This is the moving gripping face of a fan's clamp, which must press boards and poles against a fixed pad above it. Positions are from the pivot axis, forward and up or down.

- Jaw: its face lies 19 mm below, from 59 to 32 mm forward, then ramps up to 9 mm below at 11.5 mm. Ribs 35 mm long and 1.6 mm thick stand on it at 54 and 29.5 mm, with their tips 15 and 12 mm below the axis.
- Fixed pad: a flat 8 mm above, with a stop for the board's edge 34.5 mm forward. Two round lips of 2.5 mm radius, centred 32 and 14.5 mm forward and 7.5 mm above, hold a pole.
- Boards 16 to 42 mm must be pressed opposite that flat, at every thickness, with up to 80 N.
- Poles 16 to 25 mm must be pushed into the lips, with up to 150 N.
- With the jaw level, the fan's stand offers an edge 12 mm below at 55 mm forward, and another 9.5 mm below at 29.5 mm.
- No marks on furniture; 200,000 a year.

Because the jaw swings, its face is parallel to a board at one thickness only. A flat pad would press with its front edge on one board and its rear edge on the next. So the front is a short, rounded nose, 54 mm from the pivot, and behind it the surface drops 4 mm into a hollow that clears the board's corner. The nose then does the pressing at every thickness.

Poles get a saddle nearer the pivot: a round lip of 2.5 mm radius in front, and a ramp of about 26° behind. The ramp presses the pole up between the fixed pad's lips, and the lip in front catches it if it slides forward.

The nose's top lies 12 mm below the axis and the lip's top 9.5 mm below, so both also meet the stand's two edges.

Natural rubber gives the friction. Ordinary black grades can stain lacquered furniture, so the pad needs a non-staining one, without staining antioxidants or aromatic oil. The pad is 40 mm wide, has slots for the jaw's two ribs and is glued down. It is injection moulded and parts at the glued back.

The model, in CadQuery:

```python
"""Lower pad. The pivot axis lies at y = 31, z = 38; y points to the rear and z up."""

import math

import cadquery as cq

JAW_NOSE = -28
SEAT_Z = 46
GRIPPED = 20
LIP_R = 2.5
GRIP_W = 40
NOSE_Y, HOLLOW, SADDLE_LIP, SADDLE = -23, (-7, 22), (1.5, 26), [(5.5, 26), (18, 32)]  # y, z
KEY_L, KEY_T, KEY_DEPTH = 35, 1.6, 3  # ribs of the jaws stand in slots of the pads
LOWER_FACE = 19
LOWER_KEYS = [(NOSE_Y, LOWER_FACE + KEY_DEPTH + 1), SADDLE_LIP]


def rib(length, low, high, width):
    """A rib along x that is width thick at z = low and thickens toward z = high by its draft."""
    root = width + abs(high - low) * 0.021
    return (
        cq.Workplane("YZ")
        .polyline([(-width / 2, low), (width / 2, low), (root / 2, high), (-root / 2, high)])
        .close()
        .extrude(length / 2, both=True)
    )


def over_lower_wall():
    """All that lies over the edge of the lower jaw's walls, which ramps up under the saddle."""
    y, z = SADDLE[1]
    return (
        cq.Workplane("YZ")
        .polyline([
            (y + 1.5, 90),
            (-80, 90),
            (-80, LOWER_FACE),
            (SADDLE_LIP[0] - LIP_R, LOWER_FACE),
            (y + 1.5, z - 3),
        ])
        .close()
        .extrude(70, both=True)
    )


front, top, end = JAW_NOSE + 0.5, SEAT_Z - GRIPPED, SADDLE[1][0]
lip_offset = LIP_R * math.sqrt(0.5)
nose = [(front, top), (NOSE_Y + 3, top), (NOSE_Y + 5.5, HOLLOW[1]), HOLLOW]

pad = (
    cq.Workplane("YZ")
    .polyline([
        (front, 15),
        *nose,
        (SADDLE_LIP[0] - lip_offset, SADDLE_LIP[1] + lip_offset),
        SADDLE_LIP,
        *SADDLE,
        (end + 0.5, 15),
    ])
    .close()
    .extrude(GRIP_W / 2, both=True)
)
for (y, z), radius in zip(nose, [2, 2.5, 2, 6]):
    pad = pad.edges(cq.selectors.NearestToPointSelector((0, y, z))).fillet(radius)

lip = cq.Workplane("YZ").center(*SADDLE_LIP).circle(LIP_R).extrude(GRIP_W / 2, both=True)
pad = pad.union(lip).intersect(over_lower_wall())

for y, tip in LOWER_KEYS:
    pad = pad.cut(rib(KEY_L, tip, LOWER_FACE - 1, KEY_T).translate((0, y, 0)))

result = pad
```
